40,000 clamping screws a year are wanted for a cable lug. Each presses stranded cable, 9.5 to 25.3 mm across, onto the floor of a round 27 mm port in an aluminium body.

Heights are from the port's floor, along the screw's axis, which crosses the port's axis at right angles. The port's roof is at 27 mm. Above it a 7/8-14 UNF tapped hole runs up to its mouth at 37.5 mm (38.5 in half of the ports), with a 0.4 mm countersink. The smallest cable squeezes down to about 2.8 mm. For a cable change the tip rises to 27 mm and the screw must still hold in its thread. The screw may not then stand above 66 mm.

A 5/16 in hexagon key turns it from above, at up to 56.5 N·m, which gives a thrust of up to 35 kN. The joint heats and cools by 50 K, indoors. The maker can harden alloys to peak strength, but cannot overage them.

Two positions fix the length. Tight on the smallest cable, a 30 mm screw keeps 4.4 mm of thread all round above the port's roof; lifted to 27 mm, it still holds by 2.8 turns, with its top at 57 mm.

A flat end of full width would jam on the port's walls 5.7 mm up, so the tip is coned at 45° to 14 mm and domed by 1 mm. It reaches within 1 mm of the floor.

Aluminium expands with the body, so the grip lasts through heating. The key decides the alloy: in a socket 8 mm across flats and 22 mm deep, 56.5 N·m presses the corners with 2 × 56,500 / (4.62² × 20.6) = 257 MPa. That would yield 6061-T6, but 7075-T6 bears over 450. Its weakness is stress corrosion.

Point and socket are cold headed, the thread is rolled, then the screw is hardened. Tin and wax prevent seizing, and a 22.1 mm major diameter leaves room for the tin.

The part in CadQuery (millimetres):

```python
"""Screw, point down. Its top face is z = 0, while the brief's heights are from the port's floor."""

from math import radians, sqrt, tan
import cadquery as cq

SCREW_D = 22.1  # class 2A, 21.92 to 22.18, with room for the tin on both threads
SCREW_LENGTH = 30  # keeps 2.4 whole turns in the port's roof on the smallest cable
SCREW_FACE_D = 18.2
RIM_ANGLE = 35
POINT_D = 14
DOME_RISE = 1
DOME_R = ((POINT_D / 2) ** 2 + DOME_RISE**2) / (2 * DOME_RISE)
THREAD_START = (SCREW_D - SCREW_FACE_D) / 2 * tan(radians(RIM_ANGLE))
THREAD_END = SCREW_LENGTH - DOME_RISE - (SCREW_D - POINT_D) / 2  # threaded right to the point
SOCKET_AF = 8  # for a 5/16 in hexagon key, ASME B18.3
SOCKET_DEPTH = 22  # deeper than in a steel screw, to spread the key's load
SOCKET_SINK_D = 10.8

screw = (
    cq.Workplane("XZ")
    .moveTo(0, -SCREW_LENGTH)
    .lineTo(0, -SOCKET_SINK_D / 2)
    .lineTo(SOCKET_SINK_D / 2, 0)
    .lineTo(SCREW_FACE_D / 2, 0)
    .lineTo(SCREW_D / 2, -THREAD_START)
    .lineTo(SCREW_D / 2, -THREAD_END)
    .lineTo(POINT_D / 2, DOME_RISE - SCREW_LENGTH)
    .threePointArc(
        (POINT_D / 4, DOME_R - SCREW_LENGTH - sqrt(DOME_R**2 - (POINT_D / 4) ** 2)),
        (0, -SCREW_LENGTH),
    )
    .close()
    .revolve(360, (0, 0, 0), (0, 1, 0))
)
socket = (
    cq.Workplane("XY")
    .transformed(rotate=(0, 0, 30))
    .polygon(6, SOCKET_AF, circumscribed=True)
    .extrude(-SOCKET_DEPTH)
)

result = screw.cut(socket)
```
